The little sweeping brushes of our robot vacuum turn at 180 rpm, from a motor that runs at 4,500. I need the gear piece between motor and brush, 100,000 of them a year.

Heights are along its axis and count downward, as the piece sits in the robot. It runs on a standing steel pin, 2.0 mm thick, between stops at z -0.2 and 7.5. On one side, 15 mm away, is the motor's brass pinion: 10 teeth, module 0.5, 20°, shift +0.3, z -0.3 to 3.5. On the other side, also 15 mm away, is the brush's acetal gear: 50 teeth, shift -0.3, z 4 to 7. That gear's upper journal, 3.1 mm thick, runs from z 4 up to z -2 and so passes beside your piece. The box's side walls are 13.7 from the pin. Backlash is 0.14 in both meshes.

The brush takes 0.04 N m, or 0.1 when a rug fringe catches it. Hair stays outside; there is grease inside.

From 4,500 to 180 rpm is 25:1, and two equal steps of 5:1 fit the two equal centre distances. So this piece has a 50-tooth wheel for the motor and a 10-tooth pinion for the brush, both of module 0.5.

The wheel's tips reach 12.8 mm. That leaves 0.9 mm to the box and about 0.6 mm to the brush gear's journal, so the wheel can hardly be larger.

Nylon 6 suits both partners, brass and acetal, and forgives the jerk of a caught fringe. At 0.1 N m on the brush the pinion's teeth carry 0.1 / 0.0125 = 8 N, about 19 MPa at the root.

The wheel is 3 mm wide, the pinion 4.3 mm long, and the whole 7.3 mm, which leaves 0.4 mm of end play. A ring-shaped recess leaves a web of 1.6 mm and a rim of 1.5 mm. The piece is gated on the side of that rim, which touches nothing.

CAD program (build123d, mm):

```python
"""Brush cluster."""

import math
from functools import cache
from build123d import *

THIN = 1.6
DRAFT = 0.7
MODULE, SHIFT, BACKLASH = 0.6, 0.3, 0.14
FINE_MODULE, FINE_PINION_T, FINE_WHEEL_T = 0.5, 10, 50
FINE_RIM_R = 10.2
PIN_BORE = 2.2


def polar(r, angle, centre=(0, 0)):
    return centre[0] + r * math.cos(math.radians(angle)), centre[1] + r * math.sin(math.radians(angle))


def poly(points, r=0):
    """A polygon; a point's third number is the radius of that corner."""
    with BuildSketch() as outline:
        Polygon(*[point[:2] for point in points], align=None)
        if r:
            fillet(outline.vertices(), r)
        for x, y, radius in (point for point in points if len(point) == 3 and point[2]):
            fillet(outline.vertices().sort_by_distance((x, y))[0], radius)
    return outline.sketch


def path(*steps):
    """A closed outline. A step is a point, reached by a line, or a pair of points that an arc runs through."""
    edges, here = [], steps[0]
    for step in (*steps[1:], steps[0]):
        if isinstance(step[0], tuple):
            edges.append(Edge.make_three_point_arc(here, *step))
            here = step[1]
        elif math.dist(here, step) > 1e-6:
            edges.append(Edge.make_line(here, step))
            here = step
    with BuildSketch() as outline:
        add(Face(Wire(edges)))
    return outline.sketch


def prisms(outlines, z0, z1, draft=DRAFT, plane=Plane.XY):
    """Solids that have these outlines at z0 and narrow by the draft toward z1."""
    solids = []
    for outline in outlines if isinstance(outlines, list) else [outlines]:
        for face in outline.faces():
            way = (0, 0, abs(z1 - z0))
            solid = Solid.extrude_taper(face, way, draft) if draft else Solid.extrude(face, way)
            solids.append(plane.location * Pos(0, 0, z0) * (solid if z1 > z0 else solid.mirror(Plane.XY)))
    return solids


def cones(points, d, z0, z1, draft=DRAFT, plane=Plane.XY):
    """Round posts or core pins, d across at z1 and widening by the draft toward z0."""
    height, grown = abs(z1 - z0), abs(z1 - z0) * math.tan(math.radians(draft))
    seats = [Plane((x, y, z0), x_dir=(1, 0, 0), z_dir=(0, 0, z1 - z0)) for x, y in points]
    return [plane.location * (Solid.make_cone(d / 2 + grown, d / 2, height, seat) if draft else Solid.make_cylinder(d / 2, height, seat)) for seat in seats]


def pad(outlines, z0, z1, draft=DRAFT, plane=Plane.XY, mode=Mode.ADD):
    add(prisms(outlines, z0, z1, draft, plane), mode=mode)


def holes(points, d, z0, z1, draft=0, plane=Plane.XY):
    add(cones(points, d, z0, z1, draft, plane), mode=Mode.SUBTRACT)


def turned(profile, centre=(0, 0), start=0, arc=360):
    """A profile of (radius, z) points, or a sketch of it, revolved about an upright axis."""
    face = (poly(profile) if isinstance(profile, list) else profile).face()
    return Pos(*centre) * Rot(0, 0, start) * Solid.revolve(Plane.XZ * face, arc, Axis.Z)


def teeth(count, module=MODULE, shift=0):
    """Spur gear outline with a tooth on +x; each flank is an arc on its involute."""
    pitch_r = module * count / 2
    base_r, root_r, tip_r = pitch_r * math.cos(math.radians(20)), pitch_r - (1.25 - shift) * module, pitch_r + (0.95 + shift) * module
    involute = lambda r: math.tan(a := math.acos(min(base_r / r, 1))) - a
    thickness = module * (math.pi / 2 + 2 * shift * math.tan(math.radians(20))) - BACKLASH / 2
    half = lambda r: math.degrees(thickness / (2 * pitch_r) + involute(pitch_r) - involute(r))
    steps, mid_r = [], (root_r + tip_r) / 2
    for k in range(count):
        flank = lambda r, side: polar(r, 360 * k / count + side * half(r))
        steps += [flank(root_r, -1), (flank(mid_r, -1), flank(tip_r, -1)), flank(tip_r, 1), (flank(mid_r, 1), flank(root_r, 1))]
    return path(*steps)


def wheel_blank(outline, rim_r, hub_r, width):
    """A toothed rim on a web, cored from the side away from its pinion."""
    pad(outline, 0, width, 0)
    add(turned([(hub_r, 0), (rim_r, 0), (rim_r - 0.1, width - THIN), (hub_r + 0.1, width - THIN)]), mode=Mode.SUBTRACT)


@cache
def make_brush_cluster():
    with BuildPart() as gear:
        wheel_blank(teeth(FINE_WHEEL_T, FINE_MODULE, -SHIFT), FINE_RIM_R, 2.6, 3)
        pad(teeth(FINE_PINION_T, FINE_MODULE, SHIFT), 3, 7.3, 0)
        holes([(0, 0)], PIN_BORE, 0, 7.3)
    return gear.part


result = make_brush_cluster()
```
